To keep a circuit breaker closed, one small lever must hold back a spring-loaded cradle and let go when a pawl lifts. Take the lever's pivot, a 3.4 pin, as origin, with y toward the cradle and z to the front. The cradle is 2 thick and pushes toward +z with up to 130 N at (5.4, 14); its rim has a radius of 39 about (42.5, 21). The pawl, 5 wide and 1 thick, blocks the lever's back at y −3, from z 16.7 up. It rises by up to 1.24 and after a trip rests on the lever, 0.85 up. A return spring, 3.1 inside, presses toward +y at about (−2.7, 9). All faces are greased, and release must be certain up to a friction of 0.4. Need: 100,000 a year.

The latch has to hold only as long as the pawl does, so the cradle's push must always try to open it. The hook's edge stands 5.4 beside the pivot and 14 above it, and its face slopes by 10°. As the latch starts to turn, though, the cradle bears with its rim, 1.25 behind the hook's edge, where the push passes 6.5 from the pivot. Friction acts 12.9 from the pivot at the face and 1.7 at the pin, so the latch sticks only from 6.5 / 14.6 = 0.445, above the 0.4 asked. That is still close, so the grease matters. With a slope of 4° the push at the rim would pass only 5.1 from the pivot, and the latch would stick from 5.1 / 15.3 = 0.33. The cradle's face under the hook must slope by the same 10°, which is asked of the cradle's designer.

At the hook's edge the push passes about 7.7 from the pivot, which leaves the pawl at most 130 × 7.7 / 17 = 59 N. At 4° it would be 130 × 6.4 / 17 = 49 N, so the steeper face adds a fifth to the friction when the pawl lifts, and the trip bar's designer must allow for that. The top ends at z 17.55, so the pawl covers it by 0.85 and clears it when lifted. The top then runs under the pawl, which cannot drop in too early. A turn of 5.4° frees the cradle's rim.

Both edges slide under load, so it is C45, stamped 2 thick and hardened. A 2 mm high tongue on the back centres the return spring.

CAD program (CadQuery, mm):

```python
"""Latch."""

from math import acos, atan2, cos, degrees, radians, sin
import cadquery as cq


def turn(point, angle):
    x, y = point
    c, s = cos(radians(angle)), sin(radians(angle))
    return cq.Vector(x * c - y * s, x * s + y * c)


def heading(way):
    return degrees(atan2(way.y, way.x))


def elbow(a, reach_a, b, reach_b, side=-1):
    """The point at these two reaches from a and b."""
    span = (b - a).Length
    opening = degrees(acos((reach_a**2 + span**2 - reach_b**2) / (2 * reach_a * span)))
    return a + turn((reach_a, 0), heading(b - a) + side * opening)


RETURN_SPRING_L = 7
LATCH_T = 2
PIVOT_D = 3.5
CRADLE = cq.Vector(92, 64)
CRADLE_R = 39
LATCH, HOOK, HOOK_SLOPE, LATCH_BACK = cq.Vector(49.5, 43), cq.Vector(5.4, 14), 10, -3  # the cradle's face needs the same slope
BAR = cq.Vector(39, 60)
BAR_OUT = 6.5
BLADE_Y = (-3.5, -1)
BAR_SPRING_Z = -9
PAWL_Z = -0.3
PAWL_REACH = LATCH.x + LATCH_BACK - BAR.x
LATCH_OUT = heading(elbow(LATCH, HOOK.Length, CRADLE, CRADLE_R, 1) - LATCH) - heading(HOOK)
LATCH_ENDS = [BAR + turn((BLADE_Y[1] + y, BAR_SPRING_Z), BAR_OUT) for y in (0, RETURN_SPRING_L)]

pawl = BAR + turn((PAWL_REACH, PAWL_Z), BAR_OUT) - LATCH  # its top runs under the lifted pawl
pawl_top = turn((pawl.x, pawl.y), -LATCH_OUT - 1)
spring_end = LATCH_ENDS[1] - LATCH
seat, throat = turn((spring_end.x, spring_end.y), -LATCH_OUT), HOOK - turn((1.7, 0), HOOK_SLOPE)

arm = (
    cq.Workplane("YZ")
    .polyline([
        (seat.x + 0.2, 0),
        (2.8, 0),
        (throat.x, throat.y),
        (HOOK.x, HOOK.y),
        (3, pawl.y),
        (pawl_top.x, pawl_top.y),
        (LATCH_BACK, pawl.y),
    ])
    .close()
    .extrude(LATCH_T / 2, both=True)
    .edges(cq.selectors.NearestToPointSelector((0, throat.x, throat.y)))
    .fillet(0.4)
    .edges(cq.selectors.NearestToPointSelector((0, 3, pawl.y)))
    .fillet(1)
)
hub = cq.Workplane("YZ").circle(4.3).extrude(LATCH_T / 2, both=True)
spring_seat = (
    cq.Workplane("YZ")
    .center(seat.x, seat.y)
    .rect(4, 2)
    .extrude(LATCH_T / 2, both=True)
    .edges("|X")
    .fillet(0.6)
)
pivot = cq.Workplane("YZ").circle(PIVOT_D / 2).extrude(LATCH_T, both=True)

result = arm.union(hub).union(spring_seat).cut(pivot)
```
